An incubator's access port for customers' probes needs a closure at its chamber end, pulled off and pushed on by hand without tools; 3,000 are made a year. From the chamber's flat back wall a steel tube of 30 mm bore and 32 mm outside diameter stands 10 mm into the chamber, and around its axis the wall is flat to a radius of 44 mm, an air duct begins 47 mm to one side and shelves stop 43 mm in front of the wall. The closure keeps in air at 37 °C, 5 % CO2 and 95 % humidity with no pressure behind it, is wiped with 70 % ethanol and goes through steam at 121 °C.

Silicone is the choice because the cap must seal by its own spring, then survive steam at 121 °C and ethanol. It is moulded in one piece.

A hollow plug in the middle does the sealing. It measures 30.8 mm against the tube's 30 mm bore and tapers to 28 mm over its first 3 mm, so it starts easily. The tube stands 10 mm out, which leaves 7 mm of full-diameter contact. Being hollow, with a wall of about 3.5 mm, the plug yields under hand force where a solid one would be stiff.

The outer shell is 70 mm across and 25 mm high. Its 3 mm rim lands on the flat wall, covers the tube's end and sets how far the plug goes in, and its side gives the fingers something to pull. It leaves 12 mm to the duct and 18 mm to the shelves. Two degrees of taper on the shell release it from the mould.

There is no passage for a cable, so a probe's lead needs a slit cut in the cap.

The part in build123d (millimetres):

```python
"""Port cap."""

from build123d import *

CAP_D = 70
CAP_H = 25
CUT = Mode.SUBTRACT


def rods(plane, d, depth, at=((0, 0),), taper=0, mode=Mode.ADD):
    """Circles, extruded from the plane."""
    with BuildSketch(plane) as sketch, Locations(*at):
        Circle(d / 2)
    extrude(sketch.sketch, depth, taper=taper, mode=mode)


def turned(profile):
    """A piece revolved about z from (radius, z) points."""
    with BuildPart() as part:
        with BuildSketch(Plane.XZ):
            Polygon(*profile, align=None)
        revolve(axis=Axis.Z)
    return part.part


with BuildPart() as cap:
    rods(Plane.XY, CAP_D, CAP_H, taper=2)
    fillet(cap.edges().sort_by(Axis.Z)[-1], 4)
    rods(Plane.XY, CAP_D - 6, CAP_H - 3, taper=2, mode=CUT)
    add(turned([(11.5, CAP_H - 3), (15.4, CAP_H - 3), (15.4, 3), (14, 0), (12, 0)]))

result = cap.part
```
